- Side window of a gripper: keeps fingers and most of the mist out, while the operator can see the slides move.
- Datum: middle of the gripper's length, and the lower plate's underside.
- It lies on the side of an aluminium body and covers the gap between two plates, from 12 to 73 mm up.
- M4 threads in the body at ±133 mm, at heights 33.5 and 51.5 mm.
- Room: end covers at ±147 mm, and a bracket from 73 mm up. The end covers overlap its edges by 3 mm of thickness.
- Temperature 5 to 40 °C; coolant mist; knocks from trays.
- No steady load.
- 1,000 a year, two to a gripper.

The window must be clear and survive knocks, so it is polycarbonate. A router cuts it from 3 mm sheet, which matches the end covers' overlap, and needs no tool of its own.

It is 292 × 71 mm. That leaves 1 mm at each end cover, and laps 11 mm over the lower plate. The top edge stops 1 mm below the bracket, so a 1 mm slit stays open there.

Polycarbonate cracks if screws squeeze it, and it grows more than aluminium. Over the 266 mm between the screws, 20 K makes a difference of 266 × 42 × 10⁻⁶ × 20 = 0.2 mm. So the four holes are 6.6 mm, for steel sleeves 6 mm across and 3.2 mm long, with a flange 10 mm across at the outer end. The flange keeps the pane on, because an M4 button head, 7.6 mm across, would lap the hole by only 0.5 mm a side. The screws tighten on the sleeves, and the pane floats with 0.3 mm of play round each.

The model, in FreeCAD:

```python
"""Pane. Drawn lying: x along the gripper from its middle, y up from the pane's lower edge, z outward.

y = 0 is 1 mm above the lower plate's underside. PANE_Z and LOW_PLATE_Z are heights above the floor.
"""

import FreeCAD as App
import Part
from FreeCAD import Vector

CLEAR = {3: 3.4, 4: 4.5, 5: 5.5, 6: 6.6, 8: 9, 10: 11}
BODY_L = 294
LOW_PLATE_Z = 43
LOW_PLATE_T = 12
POST_LENGTH = 61
CORNER_AT = (133, 60)
PANE_Z, PANE_H, PANE_T, PANE_SCREWS = 44, 71, 3, (-9, 9)
LIMITER = (4.2, 6, 3.2)
LOW_PLATE_TOP = LOW_PLATE_Z + LOW_PLATE_T

PANE_HOLES = [(side * CORNER_AT[0], LOW_PLATE_TOP + POST_LENGTH / 2 + dz - PANE_Z) for side in (1, -1) for dz in PANE_SCREWS]

pane = Part.makeBox(BODY_L - 2, PANE_H, PANE_T, Vector(1 - BODY_L / 2, 0, 0))
pane = pane.makeFillet(2, [e for e in pane.Edges if e.BoundBox.ZLength > PANE_T / 2])
pane = pane.cut([Part.makeCylinder(CLEAR[LIMITER[1]] / 2, PANE_T, Vector(x, y, 0)) for x, y in PANE_HOLES])

result = pane
Part.show(result)
```
